Please design the left wall of a control bay, the box that stands under a gas cabinet. Measure inward from the wall's outer face and back from the box's front plane.

- The wall fills the 300 mm between stand and cabinet and runs back to 350. Floor, roof and back are steel, 1095 wide, centred in a box of 1100.
- A front flap closes on a ring of soft foam, 15 wide. The foam needs a firm edge to press on, 28.75 inward and 28 in front of the front plane.
- Floor and roof carry the same sealing edge along their fronts. Their front frames are 30 high and end 25.2 inward. From there to the wall, floor and roof start 5 behind the front plane.
- Between that edge and the outer face, the space in front of the front plane stays free for the flap's rim.

Less than 200 kg stands above, shared with the right wall. Dry room, 5 to 40 C; hands touch the edges. We need 200 a year.

The wall has to carry weight, close the box and offer the foam an edge, and one folded sheet does all three. I use 2.5 mm DC01, laser cut, folded and powder coated after welding. Half of 200 kg on a section of 350 x 2.5 mm is only about 1 MPa, so stiffness and welding set the thickness.

At the front the sheet turns inward as a flange to 30 mm, then forward as a lip that ends 28 mm before the front plane. The lip's middle lies at 28.75, on the foam's middle. Both bends have an inside radius of 2.5 mm.

Over the last 30 mm at top and bottom I cut away the lip and the flange's inner 5 mm. The flange then ends at 25, which leaves a 0.2 mm weld gap to the frames of floor and roof. Behind the flange, 2.5 mm stays open to the edges of floor and roof, and is filled with weld. The long cut edges are broken by 0.3 mm, for hands and for the coat.

The part in CadQuery (millimetres):

```python
"""Bay side."""

import cadquery as cq

EDGE = 0.3  # broken edge
SHORT_EDGE = 40  # shorter edges, in the welded corners, are drawn square
DEPTH = 350
BAY_H = 300
SHEET = 2.5  # thickness and inside bend radius of boxes and doors
RIM, LIP = 30, 28  # front flange of the boxes, and the lip that the door seals press on


def box_side(height):
    """The right side, its outer face on x = 0; turned over it is the left one."""
    side = (
        cq.Workplane("XY")
        .moveTo(0, DEPTH)
        .lineTo(0, 2 * SHEET)
        .tangentArcPoint((-2 * SHEET, 0), relative=False)
        .lineTo(2 * SHEET - RIM, 0)
        .tangentArcPoint((SHEET - RIM, -SHEET), relative=False)
        .lineTo(SHEET - RIM, -LIP)
        .lineTo(-RIM, -LIP)
        .lineTo(-RIM, -SHEET)
        .tangentArcPoint((2 * SHEET - RIM, SHEET), relative=False)
        .lineTo(-2 * SHEET, SHEET)
        .tangentArcPoint((-SHEET, 2 * SHEET), relative=False)
        .lineTo(-SHEET, DEPTH)
        .close()
        .extrude(height / 2, both=True)
    )
    notch = cq.Workplane("XY").box(2 * SHEET, LIP + SHEET, RIM, centered=False)
    for z in (-height / 2, height / 2 - RIM):
        side = side.cut(notch.translate((-RIM, -LIP, z)))
    return side


blank = box_side(BAY_H)

panel = (
    blank.edges("(|Z and (>Y or <Y)) or (|Y and (>Z or <Z))")
    .filter(lambda edge: edge.Length() > SHORT_EDGE + EDGE)
    .chamfer(EDGE)
)

result = panel
```
